- Conductor inside a 10 kV resin-cast coil. It joins a brass tap insert to the open end of half the winding and carries 27 A continuously.
- Datum: the insert's axis, and the winding's outer face.
- Insert: flat inner end, 22 across, 32 out from the winding.
- Winding end: the last turn is a copper strip 5 wide, its far edge 75.5 above the datum axis. The next turn lies about 1 below it and must not be touched. Above it, 24 is free.
- Another tap insert, 22 across, stands 70 directly above the datum, also 32 out. Its own conductor, 8 wide, covers 42.5 to 77 above the datum and drops to the winding at 60.
- The turns passed on the way differ by up to about 1 kV (65 turns x 15.4 V).
- The resin's front face is 40 out from the winding.
- Winding rise: up to 100 K in a 40 °C room.
- 900 a year.

The tail must reach a turn 75 away, past another tap's conductor and over turns at another voltage. Flat copper wire, 7.94 x 2, bends cold and lies flat for brazing at both ends. Its 15.9 mm² carries 27 A at 1.7 A/mm².

Straight up, it would hit the other tap's conductor where that drops to the winding. I lay it 16° to one side, which leaves about 8 there. Lengths along the wire are therefore the upright ones divided by cos 16°.

From the insert the wire steps down and runs with its middle 15 above the winding. That leaves 14 to the turns below and 24 of resin in front. At the insert's level only 8 of resin would cover it.

The foot covers 9 of the coil's height: 4 on the end turn and 5 over the free gap. Laid straight on the end turn, it isn't safe from the next one: the lean brings one corner of the heel 1.1 lower, and there the bend passes only about 0.1 above that turn. So the foot stands 2 higher, which leaves about 2.1. A 5 long piece of the same wire is brazed between foot and end turn, its 8 width along the turn and its cut ends flush with the turn's edges. The lap is about 4 x 8 = 32 mm², twice the wire's section. Bends are 2.5 inside.

The part in FreeCAD (millimetres):

```python
"""Cranked tail. The insert's axis is x = y = 0, and the winding's outer face z = 0; y runs along the wire, which leans 16 degrees to the left of upright, seen from the front."""

import math
import FreeCAD as App
import Part
from FreeCAD import Vector

INCH = 25.4
HV_OUTSIDE = (220, 330, 130)
PANEL_Y = 360
HV_COVER = 10
MIDDLE_GAP = 24
TAP_COIL_H = 23
TAP_COIL_GAP = 6
SECTION_H = 130
SECTION_GAP = 20
TAP_COIL_FROM = [MIDDLE_GAP / 2 + k * (TAP_COIL_H + TAP_COIL_GAP) for k in (0, 1)]
SECTION_FROM = [TAP_COIL_FROM[-1] + TAP_COIL_H + TAP_COIL_GAP + k * (SECTION_H + SECTION_GAP) for k in (0, 1)]
WINDING_Y, WINDING_END = HV_OUTSIDE[1] - HV_COVER, SECTION_FROM[-1] + SECTION_H
TERMINAL_SPAN = 580
TAP_STEP = 35
TERMINAL_BOSS, TAP_BOSS = (45, 35, 38), (38, 30, 18)  # root, tip, height
INSERT_PROUD = 2
TERMINAL_INSERT, TAP_INSERT = (INCH, 40, 12, 24), (0.875 * INCH, 28, 10, 16)  # across, long, thread, its depth
TERMINAL_Y = PANEL_Y + TERMINAL_BOSS[2] + INSERT_PROUD
TAP_Y = PANEL_Y + TAP_BOSS[2] + INSERT_PROUD
TAIL_W, TAIL_T, TAIL_R, TAIL_HEAD = 5 * INCH / 16, 2, 3.5, 14  # flat copper wire, lapped and brazed
END_LAP, FOOT_SPARE = 4, 5  # a foot laps the end turn and no other; the rest of it lies over the gap beside the coil
CRANK_LEAN, CRANK_LIFT = 16, 15  # tails that pass over other turns
END_TURN_W, FOOT_LIFT = 5, TAIL_T  # this foot stands on a piece of the same wire, as long as the end turn is wide, and so clears the next turn
TAIL_TOP, LINE_RISE, TAP_RISE = TAIL_HEAD / 2, TERMINAL_Y - TERMINAL_INSERT[1] - WINDING_Y, TAP_Y - TAP_INSERT[1] - WINDING_Y
END_FOOT = END_LAP + FOOT_SPARE
JOINT_FOOT = TAP_COIL_GAP + 2 * END_LAP
TAILS = {"Line tail": (LINE_RISE, WINDING_END - END_LAP - TERMINAL_SPAN / 2, END_FOOT, 0),
         "Tap tail": (TAP_RISE, TAP_COIL_FROM[0] + TAP_COIL_H - END_LAP - TAP_STEP / 2, JOINT_FOOT, 0),
         "Short cranked tail": (TAP_RISE, 1.5 * TAP_STEP + MIDDLE_GAP / 2 - FOOT_SPARE, END_FOOT, CRANK_LEAN),
         "Cranked tail": (TAP_RISE, 2.5 * TAP_STEP - MIDDLE_GAP / 2 - END_LAP, END_FOOT, CRANK_LEAN),
         "Long cranked tail": (TAP_RISE, 1.5 * TAP_STEP + TAP_COIL_FROM[1] + TAP_COIL_H - END_LAP, JOINT_FOOT, CRANK_LEAN)}


def tail_path(kind):
    """The middle line (y, z) of a strip whose head lies under its insert and whose foot lies on z = 0; on a long way there it runs clear over the turns."""
    rise, start, foot, lean = TAILS[kind]
    heel, toe = (along / math.cos(math.radians(lean)) for along in (start, start + foot))
    drop, top = heel - TAIL_R, rise - TAIL_T / 2
    way = [(TAIL_TOP, top), (TAIL_TOP, CRANK_LIFT), (drop, CRANK_LIFT)] if drop > TAIL_HEAD else [(drop, top)]
    return [(-TAIL_TOP, top), *way, (drop, TAIL_T / 2), (toe, TAIL_T / 2)]


def edges_at(shape, centres):
    """The edges of a shape that have their middles at the given points."""
    return [e for e in shape.Edges if any(e.CenterOfMass.distanceToPoint(c) < 1e-3 for c in centres)]


points = [Vector(0, y, z) for y, z in tail_path("Cranked tail")]
for p in points[-2:]:
    p.z += FOOT_LIFT
bends = range(1, len(points) - 1)

# the strip with sharp bends, level and upright by turns
half = TAIL_T / 2
offsets = [Vector(0, half if k in bends else 0, half) for k in range(len(points))]
upper = [p + o for p, o in zip(points, offsets)]
lower = [p - o for p, o in zip(points, offsets)]
outline = [p - Vector(TAIL_W / 2, 0, 0) for p in upper + lower[::-1]]
strip = Part.Face(Part.makePolygon(outline + outline[:1])).extrude(Vector(TAIL_W, 0, 0))

# the bends go down and level by turns, so their outsides change sides
outer = [upper[k] if k % 2 else lower[k] for k in bends]
inner = [lower[k] if k % 2 else upper[k] for k in bends]
strip = strip.makeFillet(TAIL_R + half, edges_at(strip, outer))
strip = strip.makeFillet(TAIL_R - half, edges_at(strip, inner))

# the piece under the foot, square to the end turn; it runs 0.05 into the foot, so that the two make one solid
_, start, _, lean = TAILS["Cranked tail"]
middle = start + END_LAP - END_TURN_W / 2
piece = Part.makeBox(TAIL_W, END_TURN_W, FOOT_LIFT + 0.05, Vector(-TAIL_W / 2, -END_TURN_W / 2, 0))
piece.rotate(Vector(0, 0, 0), Vector(0, 0, 1), -lean)
piece.translate(Vector(0, middle / math.cos(math.radians(lean)), 0))

result = strip.fuse(piece)
Part.show(result)
```
